A vial carrier hangs below two ball bearings and is turned by a gear above them, with up to 0.18 N m; a needle guide also presses down on its vials with 7 N, 40 mm from the axis. Heights count from the carrier's top face: its plastic top is 2.5 mm thick, with a 6.1 mm hole that has a flat 2.55 mm from the axis, and is clamped from below by an M3 x 8 screw with a 12 mm washer, 1 mm thick. The bearings (6 x 13 x 5 mm) lie at 20 to 25 and 39 to 44 mm with a spacer between their inner rings, and the gear, of 6 mm bore, at 44 to 61 mm with an M3 set screw at 52 mm. We build 2,000 a year.

The needle guide's push makes a moment of 7 x 40 = 280 N mm. In a 6 mm shaft that is 13 MPa, and over 19 mm between bearing centres it loads each bearing with about 15 N. The bearing size is therefore sufficient.

The shaft is turned from stainless 303 in one piece. Its 6 mm upper length is finished to fit bearings and gear. Below, it thickens to 8 mm, and this step bears on the lower inner ring without touching the outer one.

A 12 mm shoulder rests on the carrier, as wide as the washer below, so the plastic is clamped between equal faces. The spigot under it is only 2.3 mm long; the washer thus bears on the 2.5 mm plastic and not on the steel. An M3 thread, 9 mm deep, takes the screw.

A flat is milled at each end, 2.5 mm from the axis: one keys the carrier, the other takes the gear's set screw.

CAD program (CadQuery, mm):

```python
"""Turret shaft; the turret is the vial carrier.

z points up from the spigot's lower end, which lies 2.3 below the carrier's top face.
TURRET_TOP, BEARING_Z, 556 and 570 are heights in the whole machine, where that face is at 508.
"""

import cadquery as cq

TURRET_TOP = 508
BEARING_Z = (528, 547)
SHAFT_Z = TURRET_TOP - 2.3
SHAFT_FLATS, SHAFT_FLAT = [(0, 2.3), (556 - SHAFT_Z, 570 - SHAFT_Z)], 2.5

edge = 0.3
shoulder = BEARING_Z[0] - SHAFT_Z
end = 570 - SHAFT_Z

# The outside as (radius, z), with its edges broken
contour = [
    (3 - edge, 0), (3, edge), (3, 2.3),
    (6 - edge, 2.3), (6, 2.3 + edge), (6, 6.3 - edge), (6 - edge, 6.3),
    (4, 6.3), (4, shoulder - edge), (4 - edge, shoulder),
    (3, shoulder), (3, end - edge), (3 - edge, end),
]
# M3 x 0.5 thread up to z = 9, its 2.5 drill hole up to z = 11
bore = [(1.5, 0), (1.5, 9), (1.25, 9), (1.25, 11), (0, 11), (0, end)]

shaft = (
    cq.Workplane("XZ")
    .polyline(contour + bore[::-1])
    .close()
    .revolve(360, (0, 0), (0, 1))
)

for z0, z1 in SHAFT_FLATS:
    shaft = shaft.cut(
        cq.Workplane("XY", origin=(SHAFT_FLAT, 0, z0))
        .box(3 - SHAFT_FLAT, 6, z1 - z0, centered=(False, True, False))
    )

result = shaft
```
